We need a removable cover for the electronics end of a robot joint, 3,000 a year. People work beside the arm and will touch it. Datum: the joint's centre, z along its axis toward the cover.

The barrel's skin tapers from radius 61.5 at z 0 to 59 at z 83, and the cover carries it on. Below lies a trim ring whose top edge is at z 46.5 on the axis and rises 0.39 per mm toward the neck, at 0°. Leave 1.7 mm above it, along z, for a foam seal. A housing lip stands up inside, 2.3 mm under the skin.

Four M3 threads end at z 74, on radius 53.5, at 45°, 135°, 225° and 315°. Leads inside reach z 78.2 within radius 45. The top may not pass z 85. IP54.

At 3,000 a year a mould makes sense, and PC-ABS takes knocks. The outer shell is 2 mm thick, which leaves 0.3 mm round the housing's lip. The barrel's own taper, 1.7°, serves as draft inside and out.

The threads end 9 mm below the top at z 83. So the wall dips into a notch at each screw and rests on the thread's seat at z 74. The screws can then be short, and their heads lie 4 mm under the top. The notches open outward, with 2° of draft.

The top edge has a 5 mm radius, because hands and arms will meet it. The top has a shallow dish, 2 mm deep. Its underside is at z 79, which still clears the leads by 0.8 mm. The lower rim is cut along the slanted plane and squeezes the foam evenly.

The model, in build123d:

```python
"""Large cap."""

import math
from types import SimpleNamespace
from build123d import *

LARGE = SimpleNamespace(
    name="Large",
    # skin
    seam_r=58, foot_r=58.5, belly_r=61.5, top_r=59, top=83, out=-70, neck=76, crotch=7,
    trim_low=(35, 0.53), trim_high=(46.5, 0.39),  # the slanted edges: height on the axis, rise a mm toward the neck
    cap_edge=5, dish_r=46, cap_notch=7, cap_screw_r=53.5, cap_screws=(45, 135, 225, 315), post=35,
    wall=4, sleeve_r=48.5, ledge=8,  # the cored housing: skin, the sleeve round the stator, and the ledge over the reducer
    # spigot and socket between two links
    spigot_r=52, spigot_bore=45.5, seam_screws=16, milled_band=[-0.024, 0.012],  # a milled spigot's diameter, under and over its size
    # strain wave reducer, size 25
    reducer_r=55, reducer=24, race_r=45, brim_r=44, spline_r=42.5, pilot_r=32.5, screw=4,
    reducer_screw_r=51, reducer_screw_length=35, flange_screw_r=38.5, flange_screw_length=12,
    flange=6, cover=4, relief=1, flange_ring_r=34.25, cover_ring_r=46.25, bearing=(30, 47, 9), washer=1,
    # motor and shafts
    stator_r=44, stator=30, rotor_r=26, rotor=20, shaft_r=18, shaft_bore=12, end_bore=13, hub_length=18, tube_r=11, tube_bore=9.5, web=6.5,
    # brake, encoders and boards
    ratchet_bore=16, flats=30.4, groove_r=15.4, clip=1.5, clip_width=2.3, clutch_r=20, clutch_force=140, wave_strip=0.5, wave_free=5.8, pivot_x=-49, plunger_x=-36,
    teeth=(60, 180, 300), ring_plate=(23, 36),  # the ratchet's angles; inner and outer radius
    lug_r=45.5, lugs=(62, 112, 248, 298), ring_r=22.5, ring_bearing=(25, 32, 4), lead_angle=-24,
    board_r=51, chord=37, board_gap=15, slot_y=15, blade=6.3, blade_pitch=5, blade_legs=4.5, header=15, motor_plug=(13.5, -23.5), motor_wire=2,
)
SMALL = SimpleNamespace(
    name="Small",
    seam_r=43, foot_r=43.4, belly_r=45.5, top_r=43.5, top=61, out=-54, neck=52, crotch=3.5,
    trim_low=(24, 0.51), trim_high=(31, 0.41),
    cap_edge=4, dish_r=31, cap_notch=6, cap_screw_r=37.5, cap_screws=(0, 120, 240), post=20,
    wall=3.2, sleeve_r=34, ledge=6.5,
    spigot_r=37, spigot_bore=31.5, seam_screws=10, milled_band=[-0.018, 0.014],
    # strain wave reducer, size 17
    reducer_r=40, reducer=16.5, race_r=32.5, brim_r=30, spline_r=31, pilot_r=22, screw=3,
    reducer_screw_r=37, reducer_screw_length=25, flange_screw_r=28, flange_screw_length=10,
    flange=4, cover=3, relief=0.8, flange_ring_r=23.75, cover_ring_r=32.75, bearing=(20, 32, 7), washer=0.8,
    stator_r=30, stator=20, rotor_r=18, rotor=14, shaft_r=12.5, shaft_bore=8.25, end_bore=8.5, hub_length=12, tube_r=7.5, tube_bore=6, web=6,
    ratchet_bore=11, flats=20.4, groove_r=10.6, clip=1.2, clip_width=2, clutch_r=14, clutch_force=65, wave_strip=0.35, wave_free=4.8, pivot_x=-34, plunger_x=-25,
    teeth=(45, 225), ring_plate=(17, 27.5),
    lug_r=31, lugs=(54, 90, 270, 306), ring_r=16.5, ring_bearing=(17, 23, 4), lead_angle=-28,
    board_r=36.5, chord=26.5, board_gap=10, slot_y=11, blade=2.8, blade_pitch=3.5, blade_legs=3, header=12, motor_plug=(-1, -16.2), motor_wire=1.4,
)
lip = 1.1  # the bright edge of a socket
band, band_thickness = 8.2, 1.2
spigot = 9
seam_gap = 0.3  # between a band and the housing that turns beside it
shell = 2  # caps and trim rings
gasket = 1.7
dish_depth = 2
notch_r = 3.3
CLEARANCE = {2: 2.4, 3: 3.4, 4: 4.5, 5: 5.5, 10: 11}
sheet = 2
slider_gap = 0.8
catch_edge = 4.7  # from the catch's centre to the sliding plate's inner and outer edge: 1.5 times its hole
plate_standoff, plate_thickness, board_standoff, board_thickness = 17, 2, 6, 1.6
plate_z = sheet + plate_standoff
plate_top = plate_z + plate_thickness
drive_board_z = plate_top + board_standoff
motor_head = (8, 16, 6)
output_head = (10, 16, 3)
air_gap = 0.5
solenoid_r = 9.5
clip_reach = 6.5
plug_height = 6.2
header_y = 5.25
for j in (LARGE, SMALL):
    j.end = j.out + lip + band + seam_gap  # the housing's lower end
    j.band_r = j.seam_r - band_thickness
    j.seam_angles = [(k + 0.5) * 360 / j.seam_screws for k in range(j.seam_screws)]
    j.pin_r = j.spigot_r + 2.4
    j.floor = j.out + spigot + 0.5  # the socket's floor
    j.output = j.floor + j.flange  # the reducer's output face
    j.race = j.output + j.screw + 0.5  # the underside of its outer ring
    j.shoulder = j.race + j.reducer + j.cover
    j.pocket = j.floor + j.flange - 2  # the floor of the front bearing's pocket
    j.front_bearing = j.pocket + j.washer
    j.rear_bearing = j.shoulder - j.cover / 2 - j.bearing[2]
    j.hub_end = j.out + 2  # where the cable tube ends in the flange
    j.stator_top = j.shoulder + 0.5 + j.stator
    j.rotor_z = j.stator_top - (j.stator + j.rotor) / 2
    j.seat = j.stator_top + j.web  # the four pads on the sleeve, where the brake lies
    j.gallery = j.shoulder + j.ledge  # the floor of the hollow round the sleeve
    j.throat_r = j.stator_r - 2.5  # the motor's plug passes here
    j.cap_seat = j.top - j.cap_notch - shell
    j.ratchet_r, j.catch_r, j.tooth_r, j.nose_y, j.guide_r = [j.clutch_r + more for more in (1, slider_gap + catch_edge, 6, 8.5, 10.5)]
    j.head_x = j.ring_r + air_gap + motor_head[0] / 2
    j.output_ring_r = j.ring_r + motor_head[0] - output_head[0]
    j.control_board_z = drive_board_z + board_thickness + j.board_gap
    # Plugs on the boards, in the joint's x and y
    j.lead_plug_at = (j.chord / 2 + 0.7, clip_reach - j.slot_y, j.control_board_z + plug_height)
    j.clip_at = (j.lead_plug_at[0] - 3.5, *j.lead_plug_at[1:])
    j.link_at = (-10, j.tube_r + 14)
    j.power_plugs = [(j.tube_r + 9, side * header_y) for side in (1, -1)]  # toward the tube, and toward the neck
    j.brake_plug = (j.plunger_x + 1, solenoid_r + 10)
    j.bus_plugs = [(3, -j.slot_y - 3.5), (j.chord - 6, -j.slot_y - 5.3)]  # likewise
    j.encoder_plugs = [(7, j.slot_y + 3.5), (j.chord - 6.5, j.slot_y + 4.8)]  # output side, motor side
DOWN = (Align.CENTER, Align.CENTER, Align.MAX)
CUT = Mode.SUBTRACT


def sin(degrees):
    return math.sin(math.radians(degrees))


def cos(degrees):
    return math.cos(math.radians(degrees))


def tan(degrees):
    return math.tan(math.radians(degrees))


def polar(r, angle, z=0):
    return Vector(r * cos(angle), r * sin(angle), z)


def circle_of(r, angles, z=0):
    """Points on a bolt circle; a number stands for so many at even steps, off the x axis."""
    if isinstance(angles, int):
        angles = [(k + 0.5) * 360 / angles for k in range(angles)]
    return [polar(r, a, z) for a in angles]


def half(*corners):
    """A half section to revolve about z. A corner is (r, z), or (r, z, size) with a chamfer, or with a radius if negative."""
    with BuildSketch(Plane.XZ) as sketch:
        Polygon(*[c[:2] for c in corners], align=None)
        for r, z, size in [c for c in corners if len(c) == 3]:
            corner = sketch.vertices().sort_by_distance((r, z, 0))[0]
            if size > 0:
                chamfer(corner, size)
            else:
                fillet(corner, -size)
    return sketch.sketch


def drill(d, depth):
    """A hole down from each current place."""
    Cylinder(d / 2, depth, align=DOWN, mode=CUT)


def drafted_slot(at, angle, r, length, low, high, draft):
    """A prism with a round end at "at" that runs outward at angle; it widens from low to high by draft."""
    with BuildPart() as prism:
        for z in (low, high):
            wide = 2 * (r + abs(z - low) * tan(draft))
            with BuildSketch(Plane(Vector(at[0], at[1], z) + polar(length / 2, angle))):
                SlotCenterToCenter(length, wide, rotation=angle)
        loft()
    return prism.part


def skin_r(j, z):
    """The barrel's radius above its belly."""
    return j.belly_r + (j.top_r - j.belly_r) * z / j.top


def slant(edge, lift=0):
    """The plane of a slanted edge."""
    return Plane(origin=(0, 0, edge[0] + lift), x_dir=(1, 0, edge[1]), z_dir=(-edge[1], 0, 1))


def cap_outside(j):
    """The cap as a solid: rounded rim, shallow dish, and a notch for each screw."""
    with BuildPart() as cap:
        revolve(half((0, 0), (j.belly_r, 0), (j.top_r, j.top, -j.cap_edge), (j.dish_r + 2.5, j.top), (j.dish_r - 1.5, j.top - dish_depth), (0, j.top - dish_depth)), Axis.Z)
        split(bisect_by=slant(j.trim_high, gasket), keep=Keep.TOP)
        for angle in j.cap_screws:
            add(drafted_slot(tuple(polar(j.cap_screw_r, angle)), angle, notch_r, 12, j.cap_seat + shell, j.top + 1, 2), mode=CUT)
        with Locations(*circle_of(j.cap_screw_r, j.cap_screws, j.top)):
            drill(CLEARANCE[3], j.top - j.cap_seat)
    return cap.part


def cap_room(j):
    under = j.top - dish_depth - shell
    with BuildPart() as room:
        revolve(half((0, 0), (j.belly_r - shell, 0), (skin_r(j, j.top - shell) - shell, j.top - shell, shell - j.cap_edge),
                     (j.dish_r + 3, j.top - shell), (j.dish_r - 1, under), (0, under)), Axis.Z)
        for angle in j.cap_screws:
            add(drafted_slot(tuple(polar(j.cap_screw_r, angle)), angle, notch_r + 1.6, 12, j.cap_seat, j.top + 1, 2), mode=CUT)
    return room.part


L = LARGE
j = L

with BuildPart() as cap:
    add(cap_outside(j))
    add(cap_room(j), mode=CUT)

result = cap.part
```
